This is the sloping top of an arcade cabinet, rising at 26° toward the front. Measure from the middle of its rear outer edge, forward along the outer face.

- Length 672. The rear edge is vertical, flush with the cabinet's back. The front edge lies against a sign pane leaning back 4° from upright.
- Side walls 564 apart, each with a groove 7 deep, 14.2 wide from the outer face and 654 long; Ø6 dowel hole at mid-length, reaching 15.5 into the wall.
- Underneath, at 587: a 1 kg lamp fitting, two 4.2 x 16 screws 486 apart through its 1.2 mm foot.
- On top, at 650: a strip with three 4.2 mm screws, at the centre and 220 to each side.
- At 110, 210 left of centre as the player faces the cabinet: the power switch, body below, lever above. Its M12 bush is 12 long, its body 29 x 17.5, its nut 2 thick.

Bars and arcades; 2,000 a year.

The switch is the awkward neighbour: its 12 mm bush can't pass through an 18 mm board and still take a nut. A pocket 44 mm across from below leaves 5 mm of wood there, so 7 mm of bush stands out on top. The body's diagonal is 34 mm, which leaves room around it. The hole for the bush is 12.2 mm.

The board is 18 mm plywood, sawn, routed and painted black. Its rear edge is bevelled by 26° to stand vertical and its front edge by 22° to follow the sign.

The lamp's pilot holes stop 2.5 mm short of the outer face, so they don't show. Those for the strip go right through, under its leg.

Each end has a tenon 14 mm thick, cut to size because plywood varies, and 6.5 mm long. It stops 20 mm short of the edges; a dowel sets its place along the longer groove.

CAD program (CadQuery, mm):

```python
"""Roof, drawn underside up: z = 0 is the outer face, y runs forward from its rear edge, and -x is the player's left."""

from math import cos, radians, sin, tan
import cadquery as cq

SIDES = (-1, 1)


def step(point, length, angle):
    return point[0] + length * cos(radians(angle)), point[1] + length * sin(radians(angle))


WIDTH = 600
PLY = 18
HALF = WIDTH / 2 - PLY
ROOF_TILT = 26
TENON = 6.5
TENON_T = 14
SHOULDER = 20
CUT_R = 5.5
DOWEL_D = 6
DOWEL_IN = 22
PILOT = 2.8
PILOT_L = 15.5
BACK_Y = 748
DECK_T, DECK_EDGE, DECK_TILT, DECK_L = 2.5, (10, 903), 28, 205
SCREEN_TILT = 70
GLASS_L = 444
SILL = step(step(step(DECK_EDGE, DECK_L, DECK_TILT), DECK_T + 1.5, SCREEN_TILT - 90), -28, SCREEN_TILT)
SPEAKER_TILT, SPEAKER_L, HOOD_TILT, HOOD_L = 60, 120, 42, 185
KNEE = step(step(step(SILL, GLASS_L - 18, SCREEN_TILT), 2, SCREEN_TILT + 90), -SPEAKER_L, -SPEAKER_TILT)
CHIN = step(KNEE, -HOOD_L, -HOOD_TILT)
MARQUEE_TILT, MARQUEE_H, MARQUEE_T = 86, 178, 3
BROW = step(CHIN, MARQUEE_H, MARQUEE_TILT)
ROOF_L = (BACK_Y - BROW[0]) / cos(radians(ROOF_TILT))
BEVELS = (-ROOF_TILT, MARQUEE_TILT + ROOF_TILT - 90)

UPPER_ANGLE = 180 - MARQUEE_TILT - ROOF_TILT
UPPER_Y = ROOF_L + MARQUEE_T / sin(radians(UPPER_ANGLE)) - 25
UPPER_HOLES = [(x, UPPER_Y) for x in (-220, 0, 220)]
LAMP_SCREWS = [(x, ROOF_L - 85) for x in (-243, 243)]
TOGGLE_D = 12
TOGGLE_WALL = 5
POWER_SWITCH, SPOT_D = (-210, 110), 44

# A panel between the sides, with a dowelled tenon at each end and pilot holes in its inner face
start, end = (PLY * tan(radians(b)) for b in BEVELS)
panel = (
    cq.Workplane("YZ")
    .polyline([(0, 0), (ROOF_L, 0), (ROOF_L - end, PLY), (start, PLY)])
    .close()
    .extrude(HALF + TENON, both=True)
)

shoulders = (
    cq.Workplane("XY")
    .pushPoints([(s * (HALF + SHOULDER), y) for s in SIDES for y in (-SHOULDER, ROOF_L + SHOULDER)])
    .rect(2 * SHOULDER, 4 * SHOULDER)
    .extrude(PLY)
    .edges("|Z")
    .fillet(CUT_R)
)
panel = panel.cut(shoulders)

rebates = (
    cq.Workplane("XY", origin=(0, 0, TENON_T))
    .pushPoints([(s * (HALF + TENON), ROOF_L / 2) for s in SIDES])
    .rect(2 * TENON, ROOF_L)
    .extrude(PLY)
)
panel = panel.cut(rebates)

for s in SIDES:
    dowel = (
        cq.Workplane("YZ", origin=(s * (HALF + TENON), ROOF_L / 2, TENON_T / 2))
        .circle(DOWEL_D / 2)
        .extrude(-s * (DOWEL_IN + 1))
    )
    panel = panel.cut(dowel)

inner_face = cq.Workplane("XY", origin=(0, 0, PLY))
panel = (
    panel.copyWorkplane(inner_face)
    .pushPoints(LAMP_SCREWS)
    .hole(PILOT, PILOT_L)
    .copyWorkplane(inner_face)
    .pushPoints(UPPER_HOLES)
    .hole(PILOT)
    .copyWorkplane(inner_face)
    .pushPoints([POWER_SWITCH])
    .cboreHole(TOGGLE_D + 0.2, SPOT_D, PLY - TOGGLE_WALL)
)

result = panel
```
